Job: hold a small servo motor on a robot's upper arm and let a fitter tension its belt. Datum is the motor's axis; x points to the arm's front, y along the arm.

The motor has a 40 mm square face, a 30 pilot 2 high, and two M3 threads on a 46 circle, at 45° and 225°. Its body hangs through a window in the casting, 44 × 44.5. The casting's face round the window has M3 threads at (-2, 29), (28, 24) and (29, -11).

The belt runs toward 65° from x, and is taut at a centre distance of 119.9. It needs about 1.5 mm of adjustment either way. It pulls the motor with up to 200 N in all. The pulley starts 2.5 mm above the casting's face. Dry, under a cover, 500 a year.

A flat plate with holes and slots is a laser job, and at 500 a year it needs no tool. I use 2 mm DC01, zinc plated. That is just the height of the motor's pilot, which therefore ends flush and leaves the space above to the pulley.

The pilot hole is 30.2, so the motor is centred by its pilot and not by its two screws. Three slots, 3.4 wide, lie over the casting's threads and point along the belt. Each gives 3 mm of travel, 1.5 either way.

Friction has to hold the tension. Three M3 screws at 1 N m clamp with about 1.7 kN each, and at a friction of 0.15 that makes 750 N against the belt's 200.

The edge is a five-sided outline that takes in the slots on two sides and ends near the motor's own edge on the others.

The part in build123d (millimetres):

```python
"""J3 motor plate."""

import math
from collections import namedtuple
from build123d import *

PITCH = {3: 0.5, 4: 0.7, 5: 0.8, 6: 1.0, 8: 1.25}
CLEAR = {3: 3.4, 4: 4.5, 5: 5.5, 6: 6.6, 8: 9}
SMALL_PILOT = 30
SMALL_PCD = 46
J3_BELT_ANGLE = 245  # from the elbow toward the motor
J3_SLOTS = [(-2, 29), (28, 24), (29, -11)]
MOTOR_PLATE, SLOT_TRAVEL = 2, 3


def sin(degrees):
    return math.sin(math.radians(degrees))


def cos(degrees):
    return math.cos(math.radians(degrees))


def level(z, x=0, y=0, way=1):
    return Plane((x, y, z), x_dir=(1, 0, 0), z_dir=(0, 0, way))


def reverse(plane):
    return Plane(plane.origin, x_dir=plane.x_dir, z_dir=-plane.z_dir)


def polar(pcd, angles):
    return [(pcd / 2 * cos(a), pcd / 2 * sin(a)) for a in angles]


def circle(pcd, count, start=None):
    """A bolt circle; without a start, its first hole lies half a step from x."""
    start = 180 / count if start is None else start
    return polar(pcd, (start + 360 * k / count for k in range(count)))


Holes = namedtuple("Holes", "face spots d depth kind through sink", defaults=("drill", True, None))  # sink: diameter and depth of a counterbore


def tapped(face, spots, size, depth, through=False, sink=None):
    return Holes(face, spots, size, depth, "tap", through, sink)


def pilot_depth(holes):
    """How deep the drill goes at full diameter, ahead of a tap or reamer."""
    return holes.depth + (0 if holes.through or holes.kind == "drill" else 3 * PITCH[holes.d] if holes.kind == "tap" else 1)


def pilot_drill(holes):
    return round(holes.d - {"tap": PITCH.get(holes.d), "ream": 0.2, "drill": 0}[holes.kind], 2)


def rod(face, d, length):
    """A cylinder that stands on a face, or goes into it if the length is negative."""
    return Solid.make_cylinder(d / 2, abs(length), face if length > 0 else reverse(face))


def spot_on(face, spot):
    return Plane(face.from_local_coords(spot), x_dir=face.x_dir, z_dir=face.z_dir)


def cut(*tools):
    add(list(tools), mode=Mode.SUBTRACT)


def drill(*patterns):
    """Cuts patterns of holes into the part being built."""
    tools = []
    for holes in patterns:
        tool = rod(Plane.XY, holes.d, -holes.depth)
        if pilot_depth(holes) > holes.depth:
            tool += rod(Plane.XY, pilot_drill(holes), -pilot_depth(holes))
        if holes.sink:
            tool += rod(Plane.XY, holes.sink[0], -holes.sink[1])
        tools += [spot_on(holes.face, spot).location * tool for spot in holes.spots]
    cut(*tools)


def outline(points, radius=0):
    with BuildSketch() as sketch:
        area = sum(a[0] * b[1] - a[1] * b[0] for a, b in zip(points, points[1:] + points[:1]))
        Polygon(*(points if area > 0 else points[::-1]), align=None)
        if radius:
            fillet(sketch.vertices(), radius)
    return sketch.sketch


Plate = namedtuple("Plate", "edge thick rounds slots taps", defaults=((), (), ()))  # rounds, taps: (size, spots); slots: (width, angle, spots)
SMALL_SPOTS = circle(SMALL_PCD, 2, 45)


def shifted(spots, by):
    return [(x + by[0], y + by[1]) for x, y in spots]


def motor_holes(at=(0, 0)):
    return [(SMALL_PILOT + 0.2, [at]), (CLEAR[3], shifted(SMALL_SPOTS, at))]


J3_MOTOR_PLATE = Plate(outline([(-20, -21), (36, -21), (36, 32), (-8, 37), (-20, 19)], 4), MOTOR_PLATE, motor_holes(), [(CLEAR[3], J3_BELT_ANGLE, J3_SLOTS)])


def plate_taps(plate):
    return [tapped(level(plate.thick), spots, size, plate.thick, True) for size, spots in plate.taps]


def blank(plate):
    with BuildSketch() as sketch:
        add(plate.edge)
        for d, spots in plate.rounds:
            with Locations(*spots):
                Circle(d / 2, mode=Mode.SUBTRACT)
        for width, angle, spots in plate.slots:
            with Locations(*spots):
                SlotCenterToCenter(SLOT_TRAVEL, width, rotation=angle, mode=Mode.SUBTRACT)
    return sketch.sketch


plate = J3_MOTOR_PLATE

with BuildPart() as part:
    extrude(blank(plate), plate.thick)
    if plate.taps:
        drill(*plate_taps(plate))

result = part.part
```
